A shaft is wanted that carries three pressed acetal gears across a toy's gearbox. Measured from the middle of the body:

- One wheel, hub and face together, from −0.4 to 2.8 mm.
- A pinion at each end, from 4.55 to 6.15 mm on either side. Its root diameter is 2.84 mm, and at least 0.6 mm of wall must remain round the shaft.
- Nylon plates from 3.2 to 4.4 mm on either side are the bearings. They will be bored to suit the shaft.
- Covers close the space at 6.3 mm on either side.

It turns at about 685 rpm. With the toy held fast it carries 3.7 mN m. No maintenance, indoor use, light grease. We need 300,000 a year.

The pinions decide the diameter. At 1.5 mm they keep 0.67 mm of wall. Strength is not in question: 3.7 mN m gives 16 × 3.7 / (π × 1.5³) = 5.6 MPa in shear.

The length is 12.3 mm, so the ends finish flush with the pinions' outer faces and, with the shaft centred, stand 0.15 mm off the covers. Both ends have a 0.2 mm chamfer, which leads the gears on and spares the nylon bores during assembly.

Stainless steel 304 needs no plating that could wear in the bearings. The blank is cut and headed from wire, which makes no chips and suits the quantity. Knurls are then rolled under the three gears only, so the bearing lengths stay smooth. Rolling raises the steel, and the end knurls must pass through the plates before their pinions go on: the knurls may measure at most 1.53 mm across, for plates bored to 1.56 mm.

The model, in build123d:

```python
"""Cross shaft. The knurls under the wheel and both end pinions are not drawn."""

from build123d import *

THIN = 1.2
FACE = 1.6
PLAY = 0.15  # at thrust faces
PLATE_IN = 3.2
PLATE_OUT = PLATE_IN + THIN
GEAR_X = PLATE_OUT + PLAY
SHAFT_D = 1.5
SHAFT_L = 2 * (GEAR_X + FACE)
SHAFT_EDGE = 0.2
d = SHAFT_D
length = SHAFT_L
edge = SHAFT_EDGE

with BuildPart() as shaft:
    Cylinder(d / 2, length)
    chamfer(shaft.edges().filter_by(GeomType.CIRCLE), edge)

result = shaft.part
```
